- One piece at a drone's tail that carries the video antenna's socket and the radio dipole, and restrains the battery leads.
- Datum: deck surface, midway between the two tail standoffs; y rearward, z up.
- Standoffs: Ø5 × 30 mm at x ±12. A top plate closes them at z 30.
- SMA socket: 1/4-36 thread 12 mm long, for a 6.5 mm hole; 8 mm hexagon behind the wall. Its outer face is at y 45, z 42, leaning back 45°. It must not turn when an antenna is screwed on. A Ø1.8 cable leads to it from the deck.
- Dipole: body Ø4.2 × 39 mm, lying across with its middle at x −2.5, y 26.5, z 4.5; replaceable by hand.
- Battery leads: two, Ø4.3, side by side, held at y −12 just under the top plate. Behind that they rise to the plug through a notch in the plate's rear edge, open from y −9. They are pulled whenever the pilot unplugs.
- Crashes bend the antenna. −20 to 45 °C.
- 10,000 a year.

Antennas at the tail get hit in crashes, so the mount should give way and spring back: TPU, injection moulded.

Its main hollows open downward, so that one half of the mould can core them. The mast is a channel, a little over 8 mm wide inside, with a 2.5 mm end wall. The socket slides up it, and the channel's walls stop the hexagon from turning. The cable runs in the same channel.

The dipole snaps in from below. Two clips bored 3.9 mm squeeze its 4.2 mm body, through mouths 3.5 mm wide.

Sleeves round both standoffs are 30 mm tall and held between deck and top plate. An 18 mm land bored 4.8 mm grips each post; soft material needs that much squeeze.

A bridge between mast and sleeves is cored from below, with 2 mm left on top. From it a tongue reaches forward past y −12, and the leads are tied down on it. A wider head keeps the tie from slipping off. The pull comes from behind and above, so it bends the soft tongue up and back rather than stretching it. How far the tongue gives on unplugging, and whether the leads then rub on the edge of the top plate's notch, must be tested.

The part in build123d (millimetres):

```python
"""Tail mount."""

import functools
import math
from build123d import *

ON_BASE = (Align.CENTER, Align.CENTER, Align.MIN)
UNDER_TOP = (Align.CENTER, Align.CENTER, Align.MAX)
SIDES = (1, -1)  # left, right
HEAD_H = 1.65
SPRING_WASHER_T = 0.6
PLATE_T = 2.5
ARM_T = 5
STANDOFF_D = 5
STANDOFF_L = 30
Z_BOTTOM = HEAD_H + SPRING_WASHER_T
Z_ARM = Z_BOTTOM + PLATE_T
Z_MIDDLE = Z_ARM + ARM_T
Z_DECK = Z_MIDDLE + PLATE_T
TAIL_POST = (12, 89)


def turned(x, y, angle):
    a = math.radians(angle)
    return x * math.cos(a) - y * math.sin(a), x * math.sin(a) + y * math.cos(a)


def both_sides(points):
    return [(side * x, y) for x, y in points for side in SIDES]


DRAFT, SHUT_OFF, MOUNT_WALL = 1, 3, 2  # degrees on plain walls and where steel meets steel; the wall
POST_GRIP_L, POST_RELIEF_D, POST_MOUTH_D, POST_LEAD_IN = 18, 5.3, 5.5, 0.6  # a straight land in each sleeve grips its standoff
TAIL_GRIP_D = STANDOFF_D - 0.2
POST_SLEEVE_H = STANDOFF_L
MAST_TIP, MAST_LEAN, MAST_L, MAST_END_T, MAST_CHAMFER = (134, Z_DECK + 42), 45, 70, 2.5, 0.8
MAST_AF, MAST_FLAT, MAST_SIDE_DRAFT = 12.4, 7.2, 0.25  # eight-sided; its sides lean in
MAST_CHANNEL = [(2.2, -4.7), (4.1, -2.7), (4.35, 5), (6.3, 5), (6.3, 7)]  # half of it. The mast is open underneath, and the socket's hexagon can't turn between its walls
MAST_WINDOW = [(3.2, 5.5), (3.2, 15), (0.6, 18)]  # half its width, and the distance from the tip
TAIL_SLEEVE_D = (8, 7.4)  # at its foot and top
BRIDGE, BRIDGE_TOP = [(11, 90.5), (11, 93), (5.5, 100.5)], Z_DECK + 16.5
BRIDGE_ROOM = [(7.8, 92.5), (7.8, 94), (4.4, 98.7)]  # cored from below
SADDLE_Y, SADDLE_TOP, SADDLE_W, SADDLE_L = 77, Z_DECK + 22, 8.8, 7  # a tongue on the bridge, to which the battery lead is tied ahead of the top plate's notch
SADDLE_BAR, SADDLE_HEAD = 2.4, (11.6, 2)  # the tongue's head keeps the tie on
SMA_HOLE = 6.5
DIPOLE_Y = 115.5
DIPOLE_Z = Z_DECK + 4.5
CLIP_X, CLIP_W, CLIP_D, CLIP_FLAT, CLIP_ARM_W, CLIP_ARM_H = 13.5, 5.8, 8.6, 3.5, 5, 6
CLIP_BORE, CLIP_MOUTH, CLIP_LEAD_IN, CLIP_ARM_ROOM = 3.9, 3.5, 4.6, (2, 4)  # the clips open downward and squeeze the dipole's body; their arms are channels


def mirrored(half):
    return half + [(-x, *rest) for x, *rest in reversed(half)]


def turned_part(profile):
    """A solid of revolution about z through (radius, z) points."""
    with BuildPart() as part:
        with BuildSketch(Plane.XZ):
            Polygon(*profile, align=None)
        revolve(axis=Axis.Z)
    return part.part


def sleeve_bore(grip):
    """At each end a drafted relief and a cone lead the standoff into the land."""
    land = (POST_SLEEVE_H - POST_GRIP_L) / 2
    half = [(0, 0), (POST_MOUTH_D / 2, 0), (POST_RELIEF_D / 2, land - POST_LEAD_IN), (grip / 2, land)]
    return turned_part(half + [(r, POST_SLEEVE_H - z) for r, z in reversed(half)])


def mast_plane(z=0):
    """The mast's tip: z up the mast, y to its rear. z: the height of the piece's origin."""
    return Plane((0, MAST_TIP[0], MAST_TIP[1] - z), x_dir=(1, 0, 0), z_dir=(0, *turned(1, 0, MAST_LEAN)))


def drafted(corners, height, draft=DRAFT):
    """A prism on z = 0 whose walls lean in."""
    with BuildPart() as prism:
        with BuildSketch():
            Polygon(*corners, align=None)
        extrude(amount=height, dir=(0, 0, 1), taper=draft)
    return prism.part


def sma_hole():
    with BuildPart() as hole, Locations(mast_plane(Z_DECK)):
        Cylinder(SMA_HOLE / 2, MAST_END_T, align=UNDER_TOP)
    return hole.part


def saddle_underside():
    """(y, z) from the bridge to the tongue's end."""
    under = SADDLE_TOP - Z_DECK - SADDLE_BAR
    return [(BRIDGE[0][1] + 1, BRIDGE_TOP - Z_DECK - SADDLE_BAR - 0.3), (SADDLE_Y + SADDLE_L / 2 - 0.6, under), (SADDLE_Y - SADDLE_L / 2, under)]


def clip_block(side):
    return drafted([(side * CLIP_X + u * CLIP_W / 2, DIPOLE_Y + v * CLIP_D) for u, v in ((-1, -1), (1, -1), (1, 1), (-1, 1))], CLIP_D + 1, SHUT_OFF)


def clip_arm_line(side, width, ends=0):
    """The plan of a strip along a clip's arm."""
    a, b = Vector(side * TAIL_POST[0], TAIL_POST[1]), Vector(side * CLIP_X, DIPOLE_Y - CLIP_D / 2 + 1)
    way = (b - a).normalized()
    return [(p.X + u * width / 2, p.Y) for p, u in ((a + way * ends, -1), (a + way * ends, 1), (b - way * ends / 4, 1), (b - way * ends / 4, -1))]


def tail_hollows():
    """What opens downward: the room in the bridge, the channels of the mast and of the clip arms, and the clips' mouths."""
    z, neck = DIPOLE_Z - Z_DECK, DIPOLE_Z - Z_DECK - CLIP_BORE / 2
    with BuildPart() as channel:
        with BuildSketch(mast_plane(Z_DECK).offset(-MAST_END_T)):
            Polygon(*mirrored(MAST_CHANNEL), align=None)
        extrude(amount=-MAST_L)
    hollows = [drafted(mirrored(BRIDGE_ROOM), BRIDGE_TOP - Z_DECK - MOUNT_WALL), channel.part]
    for side in SIDES:
        with BuildPart() as mouth:
            with BuildSketch(Plane.YZ), Locations((DIPOLE_Y, 0)):
                Polygon(*mirrored([(CLIP_LEAD_IN / 2, 0), (CLIP_MOUTH / 2, neck), (CLIP_MOUTH / 2, z)]), align=None)
                with Locations((0, z)):
                    Circle(CLIP_BORE / 2)
            extrude(amount=side * 2 * CLIP_X)
            add(clip_block(side), mode=Mode.INTERSECT)
        hollows += [mouth.part, drafted(clip_arm_line(side, CLIP_ARM_ROOM[0], TAIL_SLEEVE_D[0] / 2 + 0.5), CLIP_ARM_ROOM[1])]
    return hollows


@functools.cache
def make_tail_mount():
    """It stands on the deck, round the two tail standoffs. The origin is on the deck too, midway between them in x but 89 mm ahead of them."""
    tip, posts, root, bridge, saddle = mast_plane(Z_DECK), both_sides([TAIL_POST]), BRIDGE[0][1], BRIDGE_TOP - Z_DECK, SADDLE_TOP - Z_DECK
    with BuildPart() as window:
        face = tip.origin - tip.y_dir * MAST_AF / 2
        with BuildSketch(Plane.XY.offset(bridge)):
            Polygon(*mirrored([(x, (face - tip.z_dir * down).Y) for x, down in MAST_WINDOW]), align=None)
        extrude(amount=MAST_L / 2, dir=(0, 0, 1), taper=-DRAFT)
        split(bisect_by=Plane(tip.origin, z_dir=-tip.y_dir))
    with BuildPart() as mount:
        with BuildSketch(tip):
            half, flat = MAST_AF / 2, MAST_FLAT / 2
            Polygon(*mirrored([(flat - MAST_SIDE_DRAFT, -half), (half - MAST_SIDE_DRAFT, -flat), (half, flat), (flat, half)]), align=None)
        extrude(amount=-MAST_L)
        chamfer(mount.faces().sort_by(Axis(tip.origin, tip.z_dir))[-1].edges(), MAST_CHAMFER)
        split(bisect_by=Plane((0, root + 1, 0), z_dir=(0, 1, 0)))
        split(bisect_by=Plane.XY)
        add(drafted(mirrored(BRIDGE), bridge))
        with BuildSketch(Plane.YZ):
            Polygon(*saddle_underside(), (SADDLE_Y - SADDLE_L / 2, saddle), (SADDLE_Y + SADDLE_L / 2, saddle), (root + MOUNT_WALL, bridge), align=None)
        extrude(amount=SADDLE_W / 2, both=True)
        with Locations((0, SADDLE_Y - SADDLE_L / 2, saddle)):
            Box(*SADDLE_HEAD, SADDLE_BAR, align=(Align.CENTER, Align.MIN, Align.MAX))
        with Locations(*posts):
            Cone(TAIL_SLEEVE_D[0] / 2, TAIL_SLEEVE_D[1] / 2, POST_SLEEVE_H, align=ON_BASE)
        for side in SIDES:
            add(drafted(clip_arm_line(side, CLIP_ARM_W), CLIP_ARM_H))
            with BuildPart():
                with BuildSketch(Plane.YZ), Locations((DIPOLE_Y, 0)):
                    z, r = DIPOLE_Z - Z_DECK, CLIP_D / 2 - 0.1
                    Polygon(*mirrored([(CLIP_D / 2, 0), (r, z + CLIP_FLAT / 2), (CLIP_FLAT / 2, z + r)]), align=None)
                extrude(amount=side * 2 * CLIP_X)
                add(clip_block(side), mode=Mode.INTERSECT)
        with Locations(*posts):
            add(sleeve_bore(TAIL_GRIP_D), mode=Mode.SUBTRACT)
        for hollow in (sma_hole(), window.part, *tail_hollows()):
            add(hollow, mode=Mode.SUBTRACT)
    return mount.part


result = make_tail_mount()
```
